Panel builders link our surge protectors with comb busbars. Design the seat that a comb's fork is clamped on, above the wire terminal. Take z from the underside of the terminal's brass bar, which is 8 mm wide and 2.5 thick, and y from the clamp screw's axis. The bar is flat from y -6.35 to its end at the wire's mouth, y 7; inward of that it bends down, with an outer radius of 4.5.

The fork is 12 mm wide with a 6 mm slot. The M6 screw's head clamps it with 3.75 kN. Without a fork, the head's underside comes down to z 17.1 and mustn't touch the seat. A steel cage, 12.8 mm wide and 9 long, rises to z 14.1 beneath it.

The seat must be one with the bar and pass a 190 N wire pull along y into the plastic base. For that the base has two posts, x 6.65 to 7.75 on each side, y ±4.9, z 0 to 5.1. Walls beside the bar end at z 0. Housing ribs stand 13 mm apart above z 5.7, with a lead-in 0.6 wide and 1.9 high at their foot.

100,000 a year, two per protector; -40 to 70 °C.

The clamping force has to get past the moving cage and into the bar. An inverted U does that: a roof over the cage and a leg at each end, 10 mm apart inside. Each leg is notched 8.1 mm wide to sit astride the bar, and is welded there once the cage hangs on it. With a fork clamped, a leg presses on the bar with 1,875 / (2 × 8) = 117 MPa. The inner leg overhangs the bar's bend by 0.65 mm and bears on 1.35 mm only: 1,875 / (1.35 × 8) = 174 MPa. Hard brass bears both; the roof's bending is to be tested.

The roof's top is at z 16.9, 0.2 mm below the screw's head, so without a fork the screw still reaches the bar.

Low down, the legs widen to 15.4 mm. These ears straddle the posts with 0.1 mm of play and take the wire's pull: 190 N on about 10.5 mm² of plastic is 18 MPa. Above z 5.6 the bridge narrows to 12.8 mm to pass between the ribs.

It's 2 mm strip from a progressive die, bent to a 1.6 mm inner radius. Only 6.8 mm stays flat between the bends, so the 6.4 mm hole is drilled after bending. The finish is tin plate.

The part in CadQuery (millimetres):

```python
"""Fork bridge. Welded astride the bar, it closes a frame through the cage. The screw's head clears it by 0.2, or clamps a comb fork on it. Z 0 lies 21.4 below the bar's underside."""

import cadquery as cq

SIDES = (-1, 1)
HALF_W = 9
TUBE_Z = 46
MOUTH_X = 4.6
MOUTH_Z = (13.5, 22)
OPENING = 7.9
BAR_T = 2.5
BAR_W = 8
BAR_Z = MOUTH_Z[0] + OPENING
BAR_TOP = BAR_Z + BAR_T
SCREW_L = 14.6
HEAD_Z = BAR_TOP + SCREW_L
CAGE_T = 1.8
THROAT_X = MOUTH_X
CAGE_X = THROAT_X + CAGE_T
BRIDGE_T, BRIDGE_R, BRIDGE_Y, BRIDGE_Z, BRIDGE_HOLE = 2, 1.6, 6, HEAD_Z - 0.2, 6.4
EAR_X, EAR_Z, EAR_R, SADDLE_X = 7.7, 27, 0.6, BAR_W / 2 + 0.05


def arch(length, width, top, r):
    """A block that stands on the bar's underside, with its top rounded across the bar."""
    return (
        cq.Workplane("XY", origin=(0, 0, BAR_Z))
        .box(length, width, top - BAR_Z, centered=(True, True, False))
        .edges("|X and >Z")
        .fillet(r)
    )


bridge = arch(2 * EAR_X, 2 * BRIDGE_Y + BRIDGE_T, BRIDGE_Z, BRIDGE_R + BRIDGE_T).cut(
    arch(4 * EAR_X, 2 * BRIDGE_Y - BRIDGE_T, BRIDGE_Z - BRIDGE_T, BRIDGE_R)
)

for hand in SIDES:
    bridge = bridge.cut(
        cq.Workplane("XY", origin=(hand * (CAGE_X + HALF_W) / 2, 0, EAR_Z))
        .box(HALF_W - CAGE_X, 4 * BRIDGE_Y, TUBE_Z - EAR_Z, centered=(True, True, False))
        .edges("|Y")
        .fillet(EAR_R)
    )

saddle = cq.Workplane("XY", origin=(0, 0, BAR_Z)).box(
    2 * SADDLE_X, 4 * BRIDGE_Y, BAR_T, centered=(True, True, False)
)
bore = cq.Workplane("XY", origin=(0, 0, EAR_Z)).circle(BRIDGE_HOLE / 2).extrude(TUBE_Z - EAR_Z)

result = bridge.cut(saddle).cut(bore)
```
